Drives the hollow input shaft of a robot's forearm reducer from a small motor beside it.
- Belt: 3 mm pitch HTD, 6 mm wide; 36 teeth here, 28 on the motor, whose pulley guides the belt on the side of the shaft's open end
- Shaft: 26 mm across, hollow for cables; a 2 mm key, 6 long and standing 0.8 out of the shaft, ends flush with the shaft's end
- Room: a cavity 44 across that reaches 11 mm back from the shaft's end
- The belt is laid on from the shaft's end, before the motor goes in
- Motor torque 1.67 N m peak; up to 4,700 rpm
- Enclosed and dry
- 400 a year

The pulley sees 1.67 × 36 / 28 = 2.1 N m, little enough for 6061-T6. The blank is turned, the grooves are milled and the keyway is broached.

Thirty-six teeth give an outside of 33.6 mm over a 26 mm shaft, so the rim is thin: 2.5 mm under the grooves. A set screw would have to end below the groove roots, and there is no depth for one. The key carries the torque and retaining compound holds the hub. On the key's side the pressure is 2,150 / 13 / (0.8 × 6) = 34 MPa.

The bore is 26.02, which leaves a film for the compound. The keyway lies under a tooth, where the rim is thickest.

There is one flange, 36.4 across and 1 thick, on the reducer's side. The other end stays open so that the belt can be laid on. The teeth are 7 wide for the 6 mm belt, 8 mm in all.

CAD program (build123d, mm):

```python
"""Pulley 3M 36T. z = 0 is the flange's outer face, on the reducer's side; the open end, at z = 8, is flush with the shaft's end."""

import math
from functools import cache
from typing import NamedTuple
from build123d import *

class Holes(NamedTuple):
    """Like holes. Each place lies where the head bears or the thread starts, with its z out of the metal."""
    at: list
    d: float
    depth: float
    kind: str = "drill"  # drill, ream or tap
    blind: bool = False
    head: tuple = ()  # diameter and height of a counterbore above the place
    sink: float = 0  # diameter of a countersink


class Round(NamedTuple):
    """A turned shape that begins at z = start: (diameter, z where it ends) outside and inside."""
    start: float
    outside: tuple
    inside: tuple = ()
    lead: float = 0.4
    groove: tuple = ()  # root diameter, from z, to z


class Pulley(NamedTuple):
    pitch: float
    teeth: int
    bore: float

    @property
    def d(self):
        return self.pitch * self.teeth / math.pi - 2 * HTD[self.pitch]["cord"]

    @property
    def mouth(self):
        """How far out a groove's flanks start to open at 45 degrees."""
        form = HTD[self.pitch]
        return math.sqrt(self.d ** 2 - form["groove"] ** 2) / 2 - form["tip"]


def facing(way, x=0.0, y=0.0, z=0.0):
    """A place whose z points along an axis of the part."""
    z_dir = tuple((1 if way[0] == "+" else -1) * (axis == way[1]) for axis in "xyz")
    return Plane((x, y, z), x_dir=(0, 0, 1) if way[1] == "x" else (1, 0, 0), z_dir=z_dir).location


PITCH = {3: 0.5, 4: 0.7, 5: 0.8, 6: 1, 8: 1.25, 10: 1.5}  # ISO 261 coarse
TAP_DRILL = {3: 2.5, 4: 3.3, 5: 4.2, 6: 5, 8: 6.8, 10: 8.5}
KEY = {8: (3, 6, 1.8, 1.4), 12: (4, 8, 2.5, 1.8), 14: (5, 12, 3, 2.3), 26: (2, 6, 1.2, 1)}  # by shaft: size, length, depth in shaft and in hub
HTD = {3: dict(cord=0.38, groove=2, tip=0.2, depth=1.3, flange=1, width=8, belt=6, back=1.2, set_screw=3, set_length=3),
       5: dict(cord=0.57, groove=3, tip=0.4, depth=2.2, flange=1.5, width=12, belt=9, back=1.7, set_screw=4, set_length=5)}  # 3M and 5M belts
DRILL_POINT = 118
BOND = 0.02  # play of a bearing ring or hub that sits in retaining compound
PULLEYS = {"5M 32": Pulley(5, 32, 14), "5M 30": Pulley(5, 30, 12), "3M 36": Pulley(3, 36, 26), **{f"3M {teeth}": Pulley(3, teeth, 8) for teeth in (20, 26, 28, 30, 42)}}
PULLEY_RIM = 1.2


def polygon(points, radius=0.0):
    with BuildSketch() as sketch:
        with BuildLine():
            Polyline(*points, close=True)
        make_face()
        if radius:
            fillet(sketch.vertices(), radius)
    return sketch.sketch


def spun(points):
    """The solid that a half section of (radius, z) sweeps about z."""
    with BuildPart() as part:
        revolve(Plane.XZ * polygon(points), Axis.Z)
    return part.part


def contour(shape, inside=False):
    """The (radius, z) points along one side of a turned shape, with a lead-in on every outer corner."""
    steps, way = (shape.inside, -1) if inside else (shape.outside, 1)
    points, z = [], shape.start
    for k, (d, end) in enumerate(steps):
        drops = [way * (d - steps[n][0]) / 2 if 0 <= n < len(steps) else math.inf for n in (k - 1, k + 1)]
        first, last = (max(0, min(shape.lead, drop * 0.6)) if d else 0 for drop in drops)
        points += [(d / 2 - way * first, z), (d / 2, z + first)] if first else [(d / 2, z)]
        points += [(d / 2, end - last), (d / 2 - way * last, end)] if last else [(d / 2, end)]
        z = end
    return points


def turn(shape):
    """Revolves a turned shape into the part being built."""
    inner = contour(shape, True) if shape.inside else [(0, shape.start), (0, shape.outside[-1][1])]
    revolve(Plane.XZ * polygon(contour(shape) + inner[::-1]), Axis.Z)
    if shape.groove:
        root, z0, z1 = shape.groove
        revolve(Plane.XZ * polygon([(root / 2, z0), (root / 2 + 2, z0), (root / 2 + 2, z1), (root / 2, z1)]), Axis.Z, mode=Mode.SUBTRACT)


def drilled_depth(holes):
    """How deep the drill's full diameter goes: a tap and a reamer need room under their tips."""
    return holes.depth + holes.blind * {"drill": 0, "ream": 1, "tap": 3 * PITCH.get(holes.d, 0)}[holes.kind]


def drill_size(holes):
    return {"drill": holes.d, "ream": holes.d - 0.2, "tap": TAP_DRILL.get(holes.d)}[holes.kind]


def drill(*patterns):
    """Cuts patterns of holes in the part being built."""
    tools = []
    for holes in patterns:
        r, core, deep = holes.d / 2, drill_size(holes) / 2, drilled_depth(holes)
        if holes.head:
            points = [(0, holes.head[1]), (holes.head[0] / 2, holes.head[1]), (holes.head[0] / 2, 0), (r, 0)]
        else:
            points = [(0, 0), (holes.sink / 2, 0), (r, r - holes.sink / 2)] if holes.sink else [(0, 0), (r, 0)]
        points.append((r, -holes.depth))
        if deep > holes.depth:
            points += [(core, -holes.depth), (core, -deep)]
        tool = spun(points + [(0, -deep - holes.blind * core / math.tan(math.radians(DRILL_POINT / 2)))])
        tools += [at * tool for at in holes.at]
    add(tools, mode=Mode.SUBTRACT)


def keyway(d, z0, z1):
    """Broaches the keyway for a shaft of d through the hub being built."""
    size, _, _, deep = KEY[d]
    with Locations((0, 0, z0)):
        Box(d / 2 + deep, size, z1 - z0, align=(Align.MIN, Align.CENTER, Align.MIN), mode=Mode.SUBTRACT)


def pulley_blank(pulley):
    form = HTD[pulley.pitch]
    return Round(0, ((round(pulley.d) + 2 * PULLEY_RIM, form["flange"]), (pulley.d, form["width"])), ((pulley.bore + BOND, form["width"]),), 0.3)


def pulley_tap(pulley):
    """The thread for a set screw, which ends below the roots of the grooves: on the key if there is room, else a quarter turn on, on the shaft. The thin rim of the 36-tooth pulley has none."""
    form, wall, (size, _, sunk, _) = HTD[pulley.pitch], (pulley.d - pulley.bore) / 2, KEY[pulley.bore]
    spare = wall - form["depth"] - form["set_length"]
    if spare > 0:
        at = Rot(0, 0, 0 if spare > size - sunk else 90) * facing("+x", pulley.d / 2, 0, (form["flange"] + form["width"]) / 2)
        return Holes([at], form["set_screw"], wall + 1, "tap")


@cache
def make_pulley(size):
    """A timing pulley with one flange: the two of a belt face opposite ways."""
    pulley = PULLEYS[size]
    form = HTD[pulley.pitch]
    half, tip = form["groove"] / 2, form["tip"]
    with BuildPart() as part:
        turn(pulley_blank(pulley))
        with BuildSketch(Plane.XY.offset(form["flange"])):
            with PolarLocations(pulley.d / 2, pulley.teeth, 180 / pulley.teeth):
                SlotOverall(2 * form["depth"], form["groove"])
            with PolarLocations(pulley.mouth, pulley.teeth, 180 / pulley.teeth):
                Polygon((-tip, tip - half), (tip, -tip - half), (2 * tip, 0), (tip, tip + half), (-tip, half - tip), align=None)
        extrude(amount=form["width"], mode=Mode.SUBTRACT)
        if pulley_tap(pulley):
            drill(pulley_tap(pulley))
        keyway(pulley.bore, 0, form["width"])
    return part.part


result = make_pulley('3M 36')
```
